Turns the ball of a valve from a lever outside. Heights are from the ball's centre.

- Ball: 36 mm, with a slot 6.3 mm wide, floor at 14 mm. The slot lies across the pipe when open.
- Body: 17.5 mm recess up to a ledge at 24 mm; ledge 2 mm thick with a 12.2 mm hole. A 2 mm bearing ring, 12.1 mm bore, lies under the ledge.
- Seals: 12 mm bore, 26 to 29 mm; a 12.2 mm bore ring above them.
- Lock plate at 36.7 mm and lever at 41.5 to 45.5 mm: holes 12.2 mm round, 8.2 mm across flats, the flats along the pipe when open.
- M12 × 1 nuts, 37.5 to 41.5 mm and 46.5 to 50.5 mm.
- Torque 10 N m; 23 N m if the ball seizes.
- 104 bar test pressure must not expel it with the nuts off.
- Process liquids; 20,000 a year.

To be safe with the nuts off, the stem goes in from inside. Its 17.2 mm collar is 5 mm wider than the ledge's hole.

The weakest section is the threaded part with flats, roughly 8 × 10.8 mm. A seized ball twists it at 23,000/(0.22 × 10.8 × 8²) = 150 MPa. Annealed 316 yields in shear near 120 MPa, so I use strain-hardened 316 bar with 690 MPa tensile yield, about 400 MPa in shear.

The blade is 6 mm thick and stands square to the flats, to match slot and lever. Its foot at 14.3 mm and the collar's underside at 18.5 mm both stay clear of the ball, which can then slide along the blade.

The flats start at 35.5 mm, well above the seals, which run on a full 12 mm round. The part is turned, milled, tumbled and passivated. The top at 57 mm leaves thread above the upper nut.

The part in FreeCAD (millimetres):

```python
"""Stem."""

import FreeCAD as App
import Part
from FreeCAD import Vector

LEDGE = 24
BEARING_T = 2
STEM_D = 12
STEM_FLATS = 8
STEM_TOP = 57
STEM_TIP = 1.5
STEM_LEAD = 2
STEM_COLLAR, COLLAR_FOOT, FLATS_FOOT = 17.2, 18.5, 35.5
BLADE_W, BLADE_FOOT, BLADE_EDGE = 6, 14.3, 2

collar_top = LEDGE - BEARING_T
lead_foot = STEM_TOP - STEM_LEAD
edge_top = BLADE_FOOT + BLADE_EDGE

# The shank's seam is turned to +Y, where the flats remove it from the lead-in cone.
shank = Part.makeCylinder(STEM_D / 2, lead_foot - collar_top, Vector(0, 0, collar_top))
shank = shank.fuse(Part.makeCone(STEM_D / 2, STEM_D / 2 - STEM_TIP, STEM_LEAD, Vector(0, 0, lead_foot)))
shank = shank.rotated(Vector(0, 0, 0), Vector(0, 0, 1), 90)

flats = [
    Part.makeBox(STEM_D, STEM_D, STEM_TOP - FLATS_FOOT, Vector(-STEM_D / 2, y, FLATS_FOOT))
    for y in (STEM_FLATS / 2, -STEM_FLATS / 2 - STEM_D)
]
for side in flats:
    shank = shank.cut(side)

collar = Part.makeCylinder(STEM_COLLAR / 2, collar_top - edge_top, Vector(0, 0, edge_top))
collar = collar.fuse(
    Part.makeCone(STEM_COLLAR / 2 - BLADE_EDGE, STEM_COLLAR / 2, BLADE_EDGE, Vector(0, 0, BLADE_FOOT))
)

blade = [
    Part.makeBox(STEM_COLLAR, 2 * STEM_COLLAR, COLLAR_FOOT - BLADE_FOOT, Vector(x, -STEM_COLLAR, BLADE_FOOT))
    for x in (BLADE_W / 2, -BLADE_W / 2 - STEM_COLLAR)
]
for side in blade:
    collar = collar.cut(side)

stem = shank.fuse(collar).removeSplitter()

result = stem
Part.show(result)
```
